This is the floor of a wooden blanket chest. It ties four walls together and passes their load to four feet. Positions are from its centre, x along the width, y front to back.

- Walls, 20 mm thick, stand on it in a rectangle 855 x 505 mm outside. Their lower edges have pilots for 4 mm screws, 26 mm deep: front and back at x ±80 and ±240, y ±242.5; ends at x ±417.5, y 0 and ±160.
- The walls keep their length as humidity changes. Allow 1.1 percent of movement across the grain of any wide timber.
- Feet, 150 x 60 mm, sit below at x ±342.5, y ±222.5. Their 4 mm screws lie 45 mm either side of each foot's centre in x and reach 15.5 mm up.
- Contents weigh 40 kg.
- Floor room is 900 x 600 mm. The base should show as a plinth all round the walls.
- 600 a year.

The walls hold their length while a wide board swells, so the fixing decides this part. It is edge-glued pine, 890 x 540 x 20 mm, with the grain along the width. Movement is then front to back only.

The end walls' middle screws pass through round 4.5 mm holes and fix the centre. The other twelve run in slots along y, 5 mm wide, with flat seats 12 mm wide and 4 mm deep for 11 mm washer heads. The furthest screw needs 242.5 x 1.1 percent = 2.7 mm; the slot gives 4.5 mm each way.

Foot pilots are 16 mm deep and leave 4 mm of wood above. Between the feet, 535 mm apart, 40 kg bends the board with 392 x 0.535 / 8 = 26 N m, less than 1 MPa.

The plinth stands out 17.5 mm. The router cuts holes, slots and outline from below, then the 12 mm rounding from above. The lower edge is eased by 2 mm.

The part in CadQuery (millimetres):

```python
"""Base."""

import cadquery as cq

PANEL = 20
WIDTH, DEPTH = 890, 540
BOX_W = 855
BOX_D = 505
NOSE_R, EASE_R = 12, 2  # moulded upper edge; eased lower edge
FOOT_L = 150
FOOT_W = 60
FOOT_INSET = 10
PILOT_D = 2.6
FACE_PILOT = 16
CLEAR_D = 4.5
SEAT_W, SEAT_DEPTH = 12, 4  # flat seats, on which the washer heads slide
SLOT_W, SLOT_PLAY = 5, 4  # slots let the base swell each way across its grain
BASE_PITCH = 160
FOOT_PITCH = 90
WALL_SCREWS, END_SCREWS = 4, 3  # up through the base into each long wall and each end wall
END_X, WALL_Y = (BOX_W - PANEL) / 2, (BOX_D - PANEL) / 2
SIDES = (-1, 1)


def row(count, pitch, middle=0):
    return [middle + (i - (count - 1) / 2) * pitch for i in range(count)]


WALL_SCREW_XS, END_SCREW_YS = row(WALL_SCREWS, BASE_PITCH), row(END_SCREWS, BASE_PITCH)
BASE_HOLES = [(s * END_X, 0) for s in SIDES]
BASE_SLOTS = [(x, s * WALL_Y) for s in SIDES for x in WALL_SCREW_XS] + [(s * END_X, y) for s in SIDES for y in END_SCREW_YS if y]
FOOT_AT = [(s * ((BOX_W - FOOT_L) / 2 - FOOT_INSET), t * (BOX_D - FOOT_W) / 2) for t in SIDES for s in SIDES]
FOOT_HOLE_XS = [s * FOOT_PITCH / 2 for s in SIDES]
FOOT_SCREWS = [(x + hole, y) for x, y in FOOT_AT for hole in FOOT_HOLE_XS]


def screw_slot(thickness):
    """A slot along x with a flat seat, entered from z = 0, as a tool to subtract."""
    seat = cq.Workplane("XY").slot2D(2 * SLOT_PLAY + SEAT_W, SEAT_W).extrude(SEAT_DEPTH)
    slot = cq.Workplane("XY").slot2D(2 * SLOT_PLAY + SLOT_W, SLOT_W).extrude(thickness)
    return seat.union(slot)


def moulded_panel():
    """The blank of the base, with its underside on z = 0."""
    return (
        cq.Workplane("XY")
        .box(WIDTH, DEPTH, PANEL, centered=(True, True, False))
        .edges(">Z")
        .fillet(NOSE_R)
        .edges("<Z")
        .fillet(EASE_R)
    )


slot = screw_slot(PANEL).rotate((0, 0, 0), (0, 0, 1), 90)
slots = cq.Workplane("XY").pushPoints(BASE_SLOTS).eachpoint(slot.val())

result = (
    moulded_panel()
    .faces("<Z")
    .workplane(origin=(0, 0, 0))
    .pushPoints(BASE_HOLES)
    .cboreHole(CLEAR_D, SEAT_W, SEAT_DEPTH)
    .pushPoints(FOOT_SCREWS)
    .hole(PILOT_D, FACE_PILOT)
    .cut(slots)
)
```
